The gripper of a handling arm carries its own circuit board, which needs a housing against dust and knocks. The board is 100 x 46 x 1.6 mm, with fixing holes at 90 x 36 mm. It wants 20 mm of free height on its plug side.

The housing hangs under a level aluminium profile whose T-slot takes M5 slot nuts. Take the slot's centreline as datum. A plate of the gripper stands 20 mm behind it and reaches 3 mm below the profile. In front there is room for 70 mm, and below for 60 mm.

Four M12 fittings are needed, two at each end as seen along the profile: a connector, a sounder and two cable glands. They reach 10 mm in from the outside. A flat 2 mm lid closes the housing from below. Only its own weight loads it. We need 20 a year, and there is no money for a mould.

At 20 a year without a mould, printing in nylon powder makes the box in one piece with all its posts, and no supports have to be removed.

It measures 128 x 58 x 36 mm with 2.5 mm walls. The length leaves 14 mm from each outer end to the board, so the 10 mm fittings stay clear of it. Because of the plate behind, the box sits 10 mm forward of the slot, which leaves 1 mm to the plate.

The two M5 screws into the slot lie above the board. Bosses 9 mm high hold the board clear of their 5 mm heads and still leave 22.9 mm for plugs below it. The box is screwed up first and the board follows.

The four end holes are 12.4 mm, 20 mm apart and 24 mm below the top, level with the space for the plugs. Square posts in the corners take the lid's screws. These and the board's screws cut their own threads in 2.3 mm holes.

The part in FreeCAD (millimetres):

```python
"""Board box. The origin is the middle of its top face, which lies on the profile: x runs along the profile, y points back to the plate, and the slot's centreline is at y = 10."""

import FreeCAD as App
import Part
from FreeCAD import Vector

CLEAR = {3: 3.4, 4: 4.5, 5: 5.5, 6: 6.6, 8: 9, 10: 11, 12: 13.5}
GLAND_THREAD = (12, 1.5)
BOARD_HOLES = (90, 36)
TOOL_X = 160
TOOL_PLATE_T = 20
PROFILE = 40
BOX_X, BOX_SIZE, BOX_WALL, BOX_LID_SCREWS, BOX_SCREW_X = 210, (128, 58, 36), 2.5, (115, 48), 25
BOX_BOSS = 7
BOX_BOSS_H = 9
BOX_GLAND_Y = 10
BOX_GLAND_Z = -24
BAR_X = TOOL_X + TOOL_PLATE_T + PROFILE / 2
UP = Vector(0, 0, 1)
DOWN = Vector(0, 0, -1)


def corners_of(width, depth):
    return [(x * width / 2, y * depth / 2) for x, y in ((1, 1), (-1, 1), (-1, -1), (1, -1))]


def rounded_box(length, width, height, radius, top):
    """A box centred on the z axis, with its top face at the given z and its upright edges rounded."""
    block = Part.makeBox(length, width, height, Vector(-length / 2, -width / 2, top - height))
    upright = [e for e in block.Edges if e.BoundBox.ZLength > height / 2]
    return block.makeFillet(radius, upright)


def hole(spots, d, depth, direction):
    return [Part.makeCylinder(d / 2, depth, Vector(*spot), direction) for spot in spots]


length, width, height = BOX_SIZE
box = rounded_box(length, width, height, 4, 0)
box = box.cut(rounded_box(length - 2 * BOX_WALL, width - 2 * BOX_WALL, height, 2, -BOX_WALL))

posts = [Part.makeBox(9, 9, height, Vector(x - 4.5, y - 4.5, -height)) for x, y in corners_of(*BOX_LID_SCREWS)]
bosses = [
    Part.makeCylinder(BOX_BOSS / 2, BOX_WALL + BOX_BOSS_H, Vector(x, y, 0), DOWN)
    for x, y in corners_of(*BOARD_HOLES)
]
box = box.multiFuse(posts + bosses).removeSplitter()

holes = hole([(x, y, -height) for x, y in corners_of(*BOX_LID_SCREWS)], 2.3, 10, UP)
holes += hole([(x, y, -BOX_WALL - BOX_BOSS_H) for x, y in corners_of(*BOARD_HOLES)], 2.3, BOX_BOSS_H, UP)
holes += hole([(x, BOX_X - BAR_X, 0) for x in (BOX_SCREW_X, -BOX_SCREW_X)], CLEAR[5], BOX_WALL, DOWN)
for way in (1, -1):
    spots = [(way * length / 2, y, BOX_GLAND_Z) for y in (BOX_GLAND_Y, -BOX_GLAND_Y)]
    holes += hole(spots, GLAND_THREAD[0] + 0.4, BOX_WALL, Vector(-way, 0, 0))
box = box.cut(holes).removeSplitter()

result = box
Part.show(result)
```
